This slide carries a desktop router's spindle up and down. Datum: x upward from its tool end, y forward from the lead screw's axis, z sideways.

- Two 12 mm rods at z = ±29.5, y = 0, with ball bushings 21 mm outside and 57 mm long.
- Lead nut on the screw: 22 mm flange, 10.2 mm barrel, four M3 threads on a 16 mm circle. A sprung second nut 14 mm across follows it, 27 mm long in all from the flange's seat, loaded from above. The coupler that joins the screw to its motor above is 14 mm across and reaches 10 mm below the upper stop.
- Spindle: 52 mm body or a 45 mm one in a sleeve, 1 kg, warm in use, parallel to the screw at y = 52.5.
- Stops 114.5 mm apart in x, reaching forward to y = −13; the carriage's face is at y = −19.5. Travel: at least 50 mm.
- Two switch boards, 40 x 16 mm, undersides at z = 47, one at each end.
- Loads: 30 N sideways and 125 N along x, at the spindle's axis.
- 100 a year.

The bushings set the length: 57 mm plus a little for their keepers makes 59 mm, so the travel is 114.5 − 59 = 55.5 mm. The back lies at y = −16, which overlaps the stops by 3 mm and clears the carriage by 3.5 mm.

ABS stands the warm spindle better than PETG. The slide is printed with its bores upright, so the clamp pulls along the layers. The seats for bushings and nut are then cut in one set-up, which keeps rods and screw parallel.

The nut lies 45 mm deep, so that 45 − 27 = 18 mm stay free above the pair for the coupler, which dips in by 10 mm at the top of the travel. The nut rests on a 6.5 mm floor; a well behind the floor takes a ring that spreads its screws' pull.

The 52 mm clamp has a 6 mm slit and two M4 bolts. Each pulls about 750 N at 0.6 N m; seats for 12 mm washers keep that to 8 MPa. Seven grooves, 6 mm wide and 2.5 mm deep, let air past the spindle. Pads on one side carry the boards.

The part in build123d (millimetres):

```python
"""Spindle slide."""

from build123d import *

M3_CLEAR = 3.4
M4_CLEAR = 4.5
PRINT_PLAY = 0.3
TAPPING_PILOT, TAPPING_L = 2.3, 8  # for 2.9 thread-forming screws
INSERT_D = 4
LEAD_IN = 0.5
CROSS_ROD_X = (-36, 36)
PLUNGE_ROD_Z = (-29.5, 29.5)
LONG_BUSH_L = 57
ROD_PASSAGE = 17
BUSH_FIT = 20.95
KEEPER_ROOM = 9.5
KEEPER_OFFSET = 13.8
PLUNGE_BUSH_SUNK = 0.75
NUT_CIRCLE = 16
NUT_POCKET_D, NUT_POCKET_L, NUT_FLOOR, NUT_PILOT_D = 23, 45, 6.5, 10.25
BACKING_D = 24
SLIDE_L = 59
SLIDE_H = 89
SLIDE_STEP_Y = 15.5
SLIDE_SHOULDER_Y = 31
SLIDE_BACK, CLAMP_L = 16, 39
SPINDLE_Y, CLAMP_BORE, CLAMP_D, CLAMP_H, CLAMP_FRONT, CLAMP_SLIT = 52.5, 52, 65, 84, 71, 6
CLAMP_CORNER, CLAMP_BEVEL, CLAMP_ROOT = 2.5, 4, 3
GROOVES, GROOVE_W, GROOVE_DEPTH = 8, 6, 2.5  # air grooves; the slit takes the place of one
BOLT_X, BOLT_Z, BOLT_SEAT_Y, BOLT_L, BOLT_NUT_Y = (10, 29), 34, 65, 30, 42
CLAMP_WASHER = (12, 4.3, 1)  # ISO 7093 under heads and nuts: 0.6 N m makes 750 N and 8 MPa
NUT_SLOT = (7.3, 5.3)
SLEEVE_RIM_D = 60
PAD_H, PAD_HOLE_L, PAD_PILOT_L = 2.5, 5.5, 7
POST_D, POSTS = 9, [(29.5, -3), (29.5, 23)]
BOARD_W = 16
BOARD_SCREWS = [(-16.2, -5), (2.8, -5)]
SLIDE_BOARD_Y = 8.5
BOSS_D = 5.6
LONG_SEAT_L = PLUNGE_BUSH_SUNK + LONG_BUSH_L
CROSS_KEEPER_X, PLUNGE_KEEPER_Z = [[s * (rods[1] - KEEPER_OFFSET) for s in (-1, 1)] for rods in (CROSS_ROD_X, PLUNGE_ROD_Z)]
PAD_Z = SLIDE_H / 2 + PAD_H
NUT_SCREWS = [(i * NUT_CIRCLE / 2, j * NUT_CIRCLE / 2) for i, j in ((1, 0), (0, 1), (-1, 0), (0, -1))]
GROOVE_ANGLES = [k * 360 / GROOVES for k in range(1, GROOVES)]
LOW = (Align.CENTER, Align.CENTER, Align.MIN)
HIGH = (Align.CENTER, Align.CENTER, Align.MAX)
PX = (1, 0, 0)
PY = (0, 1, 0)
PZ = (0, 0, 1)


def facing(origin, normal, x_dir=None):
    """A place at origin whose z axis is normal."""
    return Location(Plane(origin, x_dir=x_dir, z_dir=normal))


def spots(place, points):
    """The plan positions of points of something that lies at place."""
    return [tuple((place * Pos(*point)).position)[:2] for point in points]


SLIDE_BOARDS = [Location((BOARD_W / 2, SLIDE_BOARD_Y, PAD_Z), (0, 0, -90)), Location((SLIDE_L - BOARD_W / 2, SLIDE_BOARD_Y, PAD_Z), (0, 0, 90))]


def block(xs, ys, zs, mode=Mode.ADD):
    """A box between two values on each axis."""
    with Locations((sum(xs) / 2, sum(ys) / 2, sum(zs) / 2)):
        Box(abs(xs[1] - xs[0]), abs(ys[1] - ys[0]), abs(zs[1] - zs[0]), mode=mode)


def outline(*corners, mode=Mode.ADD):
    """A polygon through the corners, whichever way round they run."""
    area = sum(a[0] * b[1] - a[1] * b[0] for a, b in zip(corners, corners[1:] + corners[:1]))
    Polygon(*(corners if area > 0 else corners[::-1]), align=None, mode=mode)


def both_sides(*corners):
    """Corners above the first axis, followed by their mirror images below it."""
    return *corners, *[(u, -v) for u, v in reversed(corners)]


def bore(d, depth, mouth=0):
    """A flat-bottomed hole down from each current place; mouth is the diameter of its 90 degree countersink."""
    Cylinder(d / 2, depth, align=HIGH, mode=Mode.SUBTRACT)
    if mouth:
        Cone(d / 2, mouth / 2, (mouth - d) / 2, align=HIGH, mode=Mode.SUBTRACT)


def seat(d, depth):
    """A bore with a lead-in chamfer."""
    bore(d, depth, d + 2 * LEAD_IN)


def keeper_seat(sunk):
    bore(KEEPER_ROOM, sunk)
    bore(TAPPING_PILOT, sunk + TAPPING_L)


def nut_housing(mouth, length):
    """Pocket and floor for a lead nut, and behind the floor a well for its backing ring."""
    well, well_l = mouth * Pos(0, 0, -NUT_POCKET_L - NUT_FLOOR), length - NUT_POCKET_L - NUT_FLOOR
    with Locations(mouth):
        seat(NUT_POCKET_D, NUT_POCKET_L)
        bore(NUT_PILOT_D, length)
        with Locations(*NUT_SCREWS):
            bore(M3_CLEAR, length)
    with Locations(well):
        bore(BACKING_D + 2 * PRINT_PLAY, well_l)


top, lug, bore_r = SLIDE_H / 2, CLAMP_H / 2, CLAMP_BORE / 2
board_screws = [spot for board in SLIDE_BOARDS for spot in spots(board, BOARD_SCREWS)]
board_rests = [spot for board in SLIDE_BOARDS for spot in spots(board, [(x, -y) for x, y in BOARD_SCREWS])]
with BuildPart() as slide:
    # clamp block, bevelled towards the motor, and bushing block
    with BuildSketch(Plane.YZ):
        outline(*both_sides((SLIDE_STEP_Y, top), (SLIDE_SHOULDER_Y, top), (SLIDE_SHOULDER_Y + top - lug, lug),
                            (CLAMP_FRONT - CLAMP_CORNER, lug), (CLAMP_FRONT, lug - CLAMP_CORNER)))
    extrude(amount=CLAMP_L)
    with BuildSketch(Plane.XZ):
        for s in (-1, 1):
            outline((CLAMP_L - CLAMP_BEVEL, s * top), (CLAMP_L, s * top), (CLAMP_L, s * (top - CLAMP_BEVEL)))
    extrude(amount=lug - top - SLIDE_SHOULDER_Y, mode=Mode.SUBTRACT)
    block((0, SLIDE_L), (-SLIDE_BACK, SLIDE_STEP_Y), (-top, top))
    # barrel for a 52 mm spindle, with air grooves
    with Locations(facing((0, SPINDLE_Y, 0), PX, PZ)):
        Cylinder(CLAMP_D / 2, SLIDE_L, align=LOW)
    with BuildPart():
        with Locations(facing((CLAMP_L, SPINDLE_Y, 0), PX, PZ)):
            Cone(CLAMP_D / 2 + CLAMP_ROOT, CLAMP_D / 2, CLAMP_ROOT, align=LOW)
        block((0, SLIDE_L), (CLAMP_FRONT, CLAMP_FRONT + CLAMP_D), (-top, top), Mode.SUBTRACT)
    with Locations(facing((SLIDE_L, SPINDLE_Y, 0), PX, PZ)):
        seat(CLAMP_BORE, SLIDE_L)
    groove_r, flare = bore_r + GROOVE_DEPTH, SLEEVE_RIM_D / 2
    with BuildSketch(*[Plane(Pos(0, SPINDLE_Y, 0) * Rot(angle, 0, 0) * Plane.XZ.location) for angle in GROOVE_ANGLES]):
        outline((0, bore_r - 1), (SLIDE_L, bore_r - 1), (SLIDE_L, flare), (SLIDE_L - CLAMP_ROOT, groove_r), (0, groove_r))
    extrude(amount=GROOVE_W / 2, both=True, mode=Mode.SUBTRACT)
    block((0, SLIDE_L), (SPINDLE_Y - CLAMP_SLIT / 2, SPINDLE_Y + CLAMP_SLIT / 2), (0, top), Mode.SUBTRACT)
    # pinch bolts, with room to shut the whole slit, and slots for their nuts and washers
    washer_r, washer_t = (CLAMP_WASHER[0] + PRINT_PLAY) / 2, CLAMP_WASHER[2]
    for x in BOLT_X:
        with Locations(facing((x, CLAMP_FRONT, BOLT_Z), PY)):
            bore(M4_CLEAR, CLAMP_FRONT - BOLT_SEAT_Y + BOLT_L + CLAMP_SLIT)
            bore(2 * washer_r, CLAMP_FRONT - BOLT_SEAT_Y)
        block((x - NUT_SLOT[0] / 2, x + NUT_SLOT[0] / 2), (BOLT_NUT_Y - NUT_SLOT[1], BOLT_NUT_Y), (BOLT_Z - 4.2, top), Mode.SUBTRACT)
        block((x - washer_r, x + washer_r), (BOLT_NUT_Y - PRINT_PLAY, BOLT_NUT_Y + washer_t), (BOLT_Z - washer_r, top), Mode.SUBTRACT)
    # seats for LM12LUU bushings and the Tr8 nut
    with Locations(*[facing((SLIDE_L, 0, z), PX) for z in PLUNGE_ROD_Z]):
        seat(BUSH_FIT, LONG_SEAT_L)
        bore(ROD_PASSAGE, SLIDE_L)
    with Locations(*[facing((SLIDE_L, 0, z), PX) for z in PLUNGE_KEEPER_Z]):
        keeper_seat(PLUNGE_BUSH_SUNK)
    nut_housing(facing((SLIDE_L, 0, 0), PX, PY), SLIDE_L)
    # pads for the two end-stop boards and their cover
    with Locations((0, 0, PAD_Z)):
        with Locations(*board_screws, *board_rests):
            Cylinder(BOSS_D / 2, PAD_H, align=HIGH)
        with Locations(*board_screws):
            bore(TAPPING_PILOT, PAD_PILOT_L)
        with Locations(*POSTS):
            Cylinder(POST_D / 2, PAD_H, align=HIGH)
            bore(INSERT_D, PAD_HOLE_L)

result = slide.part
```
